Spine of a powered ankle, between two mirrored belt drives. Datum: ankle centre (x back, y up); z from mid-plane, mm.

- Housings close at z ±6: M3 at (−29.8,20.7), (51.9,67.7), (20.5,154.3), (−26.5,154.3). Dowels: 5 mm at (2.5,24.5), carrying 1.1 kN a side; 3 mm at (26,149).
- Bearings each side: 38.1 outside at (31,47.1) from z 0.7; 13×4 at (−3,109.3) from z 2.
- Tensioners on z 2, M3: left (−41.6,47.1±23.2), (−33,92±8.4); right (−41.6,47.1±16.2), (−33,92±15.4). Shared, on z 3.3: (8.5,47.1±12.6).
- M3 push screws from the front: y 92, z ±3.6.
- Drivers, M2: left (24.3,114), (22.2,81.4), (55.5,79); right mirrored about y 100.
- Crank lugs, radius 21.3–24.8, ±20° wide, reach in to z 3.4. They stop ±89° from rearward, on cushions 4×13.5×6 with M2 screws at (15.6,47.1±22.3): 860 N. Wings beside the lugs, ±38° wide, out to radius 20.6 and in to z 6.4, then meet metal.

Room: x −57 to 68, y 14 to 159, clear of the ankle's cross: 29 across and 38.4 long, it lies along x, centred on the datum, and its rear end swings 20.4° up and 9.6° down. Clear too of the foot's post behind it, which swings along and rolls up to 13.5° about the cross's length: z ±7.8, top at y 8.2 from x 20 to 28, then rounded at radius 6.5 about (35.5,0). Ten yearly.

Both drives hang on this piece, so it should be stiff but mostly air. I mill it from 7075-T6 plate, from both sides: a 12 mm rim round a web only 4 mm thick.

Beside the crank the web grows to 6.6 mm. There the left and right lock screws share holes, and each gets about 3 mm of thread.

The crank bearings sit in a collar whose wall is under 2 mm, because the lug's track runs directly outside it. At each end of the track a block rises to 9 mm from the mid-plane. It walls in the cushion, which stands 4 mm proud, and a metal shoulder beside it ends the travel.

A rib runs under the 5 mm dowel, where the cranks' pull leaves the frame. Both dowel holes are 0.02 mm under size, so the dowels stay here when a housing side comes off.

CAD program (CadQuery, mm):

```python
"""Central frame. The spine between the two drives: a thin web in a rim, with the cheeks' bearings and the walled stops that end the cranks' travel."""

import math
import cadquery as cq

CRANK_TRAVEL = 178
SHAFT_Y = 47.1
CRANK_AT, COMPOUND_AT, MOTOR_AT, IDLER_AT = (31, SHAFT_Y), (-16.2, SHAFT_Y), (-3, 109.3), (-17.57, 92)
LEAD_IN = 0.3
WEB = 2
FRAME = 6
FRONT, REAR, TOP = -51.4, 61.7, 159
BROW_AT, NAPE_AT, ARCH_AT = (35.6, 98.5), (68, 184), (-6, -39.5)  # centres of the front curve, the rear curve and the arch over the cross
CHIN = (-44.4, 26, 7)
CROWN = [(15.7, TOP - 11, 11), (-22.2, TOP - 11, 11), (*BROW_AT, 87)]
BACK = [(57.6, 63.1, -3.2), (REAR - 3, 73, 3), (REAR - 4, 128.5, 4), (*NAPE_AT, -52.3)]
LOAD_DOWEL_AT, LOAD_DOWEL, FRAME_DOWEL_AT, FRAME_DOWEL = (2.5, 24.5), (5, 30), (26, 149), (3, 24)
DOWELS = {LOAD_DOWEL_AT: LOAD_DOWEL, FRAME_DOWEL_AT: FRAME_DOWEL}
DOWEL_FIT = 0.02  # the dowel reamers are so much under size for the frame, and over size for the housings
BELLY = [(-37.5, 24.2, 9), (*ARCH_AT, -60), (-6, 14.6, -6), (*LOAD_DOWEL_AT, 7), (11.5, 14.5, -6)]  # a rib runs under the load dowel
TIES = [(-29.8, 20.7), (51.9, 67.7), (20.5, 154.3), (-26.5, 154.3)]  # the screws that tie each side to the frame
FRONT_HOLES = {1: [(-25.4, 23.2)], -1: [(-25.4, 16.2)]}
REAR_HOLES = [(24.7, 12.6)]  # on the left too they lie inside the second belt, since no key passes between belt and rotor
STEP_X, STEP = 4.5, 1.3  # from here rearward the web is thicker, for a screw from each side, and the inner plates step up onto it
SLIDE_HOLES = {1: [(-15.4, 8.4)], -1: [(-15.4, 15.4)]}
PUSH_Z = 3.6
RING_PLAY = 0.01  # the bearings' outer rings slide in their bores, so that the drives come out by hand: about H7
END_PLAY = 0.2
PINION_BEARING, PINION_BEARING_Z, PINION_SHOULDER = (5, 13, 4, 7.6), 2, 11
CHEEK_BEARING = (26.99, 38.1, 6.35, 30.9)
CHEEK_BEARING_Z = 0.7
CHEEK_SHOULDER = 35.5
CHEEK_D = 36
COLLAR_R, TRACK_R, RIM_R, TRACK_FLOOR = 20.9, 25.1, 26.6, 3  # the cheek's lug runs in a track round the bearing's collar
LUG_SPREAD = 20
LUG_GAP = 0.35
WING_SPREAD = 38  # wings over the collar brace the lug, and their ends meet the frame's shoulders
STOP_L, STOP_T, STOP_PLAY, STOP_WALL = 9.5, 6, 0.1, 2.8  # the cushion pressed home, and the wall that backs it
CUSHION, STOP_EYE = 4, (26.1, 7.3, 2.2)  # it stands 10 degrees proud of the shoulder, and is screwed down by an eye beside the line of thrust
DRIVER_AT = (37, 100)
DRIVER_HOLES = [(-12.7, 14), (-14.8, -18.6), (18.5, -21)]


def polar(radius, degrees, about=(0, 0)):
    return about[0] + radius * math.cos(math.radians(degrees)), about[1] + radius * math.sin(math.radians(degrees))


def runs(rings):
    """The straight runs from each ring to the next: start, end and heading."""
    found = []
    for (x0, y0, r0), (x1, y1, r1) in zip(rings, rings[1:] + rings[:1]):
        heading = math.degrees(math.atan2(y1 - y0, x1 - x0) - math.asin((r1 - r0) / math.hypot(x1 - x0, y1 - y0)))
        found.append((polar(r0, heading - 90, (x0, y0)), polar(r1, heading - 90, (x1, y1)), heading))
    return found


def wrap_angle(radius, arrives, leaves):
    return (leaves - arrives) % 360 if radius > 0 else -((arrives - leaves) % 360)


def outline(rings, start, end, plane="XY"):
    """A prism from start to end, inside a line drawn taut round the rings; a radius of 0 is a corner."""
    straight = runs(rings)
    line = cq.Workplane(plane).workplane(offset=start).moveTo(*straight[-1][1])
    for k, (x, y, r) in enumerate(rings):
        arrives, (leave_at, arrive_at, leaves) = straight[k - 1][2], straight[k]
        if r:
            line = line.threePointArc(polar(r, arrives - 90 + wrap_angle(r, arrives, leaves) / 2, (x, y)), leave_at)
        line = line.lineTo(*arrive_at)
    return line.close().extrude(end - start)


def sector(inner, outer, spread, start, end):
    """Part of a ring about the crank, so many degrees to either side of the x axis."""
    return (
        cq.Workplane("XY", origin=(*CRANK_AT, start))
        .moveTo(*polar(outer, -spread))
        .threePointArc((outer, 0), polar(outer, spread))
        .lineTo(*polar(inner, spread))
        .threePointArc((inner, 0), polar(inner, -spread))
        .close()
        .extrude(end - start)
    )


def paired(points, about=(0, 0)):
    return [(about[0] + x, about[1] + way * y) for x, y in points for way in (1, -1)]


def posts(points, diameter, start, end, plane="XY"):
    return cq.Workplane(plane).workplane(offset=start).pushPoints(points).circle(diameter / 2).extrude(end - start)


def sliding_bore(bearing):
    return bearing[1] + RING_PLAY


def seat(diameter, floor, mouth, at):
    """A finished bore with its lead-in."""
    radius = diameter / 2
    return (
        cq.Workplane("XZ", origin=(*at, 0))
        .polyline([(0, floor), (radius, floor), (radius, mouth - math.copysign(LEAD_IN, mouth - floor)), (radius + LEAD_IN, mouth), (0, mouth)])
        .close()
        .revolve(360, (0, 0, 0), (0, 1, 0))
    )


def stop_plane(end):
    """Its x runs along the lug's flank at the upper (1) or lower (-1) end of the travel, and its y on into the stop."""
    return cq.Plane((*CRANK_AT, 0), (*polar(1, end * (CRANK_TRAVEL / 2 + LUG_SPREAD)), 0), (0, 0, end))


STOP_TOP, SHOULDER_R = TRACK_FLOOR + STOP_T, CHEEK_BEARING[1] / 2 + LUG_GAP
STOP_HOLES = [stop_plane(end).toWorldCoords(STOP_EYE[:2]).toTuple()[:2] for end in (1, -1)]
STEP_HOLES = paired(REAR_HOLES, COMPOUND_AT)


def stop(end):
    width, length = RIM_R - 0.2 - 15.5, STOP_L + STOP_WALL
    return (
        cq.Workplane(stop_plane(end))
        .center(15.5 + width / 2, length / 2)
        .rect(width, length)
        .extrude(STOP_TOP, both=True)
        .cut(posts([(0, 0)], 2 * SHOULDER_R, -STOP_TOP, STOP_TOP, stop_plane(end)))
    )


def cushion(play=0):
    inner, outer, corner = COLLAR_R + STOP_PLAY, TRACK_R - STOP_PLAY, 1.3
    rings = [(inner + 0.8, 0.8 - CUSHION, 0.8), (outer - corner, corner - CUSHION, corner), (outer + corner, STOP_EYE[1] - STOP_EYE[2] - 1.4, -corner), STOP_EYE,
             (inner + corner, STOP_L - corner, corner)]
    return [(x, y, r + play) for x, y, r in rings]


def web_holes(way):
    return paired(FRONT_HOLES[way], COMPOUND_AT) + paired(SLIDE_HOLES[way], IDLER_AT)


def frame_bay(rear, start, end):
    """The hollow in each side of the frame; rear is its wall from the load dowel to the upper stop."""
    rings = [(*CHIN[:2], 5), (-37.7, 22.6, 4.5), (*TIES[0], -3.5), (-22.5, 24, 2.7), (*ARCH_AT, -62), (-5.8, 25.3, 2.7), (*LOAD_DOWEL_AT, -5.5),
             *rear, (12.8, 71, -3), (57, 76.7, 2.7), (57, 128, 2.7), (*NAPE_AT, -54.3), (29.5, 141.6, 2.7), (*FRAME_DOWEL_AT, -3.3), (*TIES[2], -4),
             (12.5, 152.3, 2.7), (-18.5, 152.3, 2.7), (*TIES[3], -3.5), (-30.2, 148.2, 2.7), (*BROW_AT, 85), (-46.75, 98.2, 2.7), (-47.4, 94.3, -1),
             (-47.4, 89.7, -1), (-46.7, 85.8, 2.7)]
    return outline(rings, start, end).cut(posts([MOTOR_AT], PINION_BEARING[1] + 4, start, end))


def driver_holes(way):
    return [(DRIVER_AT[0] + x, DRIVER_AT[1] + way * y) for x, y in DRIVER_HOLES]


upper, lower = STEP_HOLES
frame = outline([CHIN, *BELLY, (*CRANK_AT, RIM_R), *BACK, *CROWN], -FRAME, FRAME)
for end in (1, -1):
    frame = frame.union(stop(end))
for way in (1, -1):
    frame = (
        frame
        .cut(frame_bay([(*lower, 4.7), (*CRANK_AT, -COLLAR_R), (*upper, 4.7)], way * (WEB + STEP), way * FRAME))
        .cut(frame_bay([(STEP_X - 2.7, 32.8, 2.7), (*upper, STEP_X - upper[0])], way * WEB, way * FRAME))
        .cut(seat(sliding_bore(PINION_BEARING), way * (PINION_BEARING_Z - 2 * END_PLAY), way * FRAME, MOTOR_AT))
        .cut(seat(sliding_bore(CHEEK_BEARING), way * CHEEK_BEARING_Z, way * FRAME, CRANK_AT))
        .cut(sector(COLLAR_R, TRACK_R, CRANK_TRAVEL / 2 + LUG_SPREAD, way * TRACK_FLOOR, way * FRAME))
        .cut(sector(CHEEK_D / 2, (COLLAR_R + TRACK_R) / 2, CRANK_TRAVEL / 2 + WING_SPREAD, way * FRAME, way * STOP_TOP))
    )
    for end in (1, -1):
        frame = frame.cut(outline(cushion(STOP_PLAY), way * TRACK_FLOOR, way * STOP_TOP, stop_plane(end)))
    frame = (
        frame
        .cut(posts(web_holes(way), 3, -WEB, WEB))
        .cut(posts(driver_holes(way), 2, -WEB, WEB))
        .cut(posts([(IDLER_AT[1], way * PUSH_Z)], 3, FRONT, FRONT + 6, "YZ"))
    )
frame = (
    frame
    .cut(posts([MOTOR_AT], PINION_SHOULDER, -FRAME, FRAME))
    .cut(posts([CRANK_AT], CHEEK_SHOULDER, -FRAME, FRAME))
    .cut(posts(TIES + STEP_HOLES, 3, -FRAME, FRAME))
    .cut(posts(STOP_HOLES, 2, -FRAME, FRAME))
)
for at, (diameter, _) in DOWELS.items():
    frame = frame.cut(seat(diameter - DOWEL_FIT, -FRAME, FRAME, at))

result = frame
```
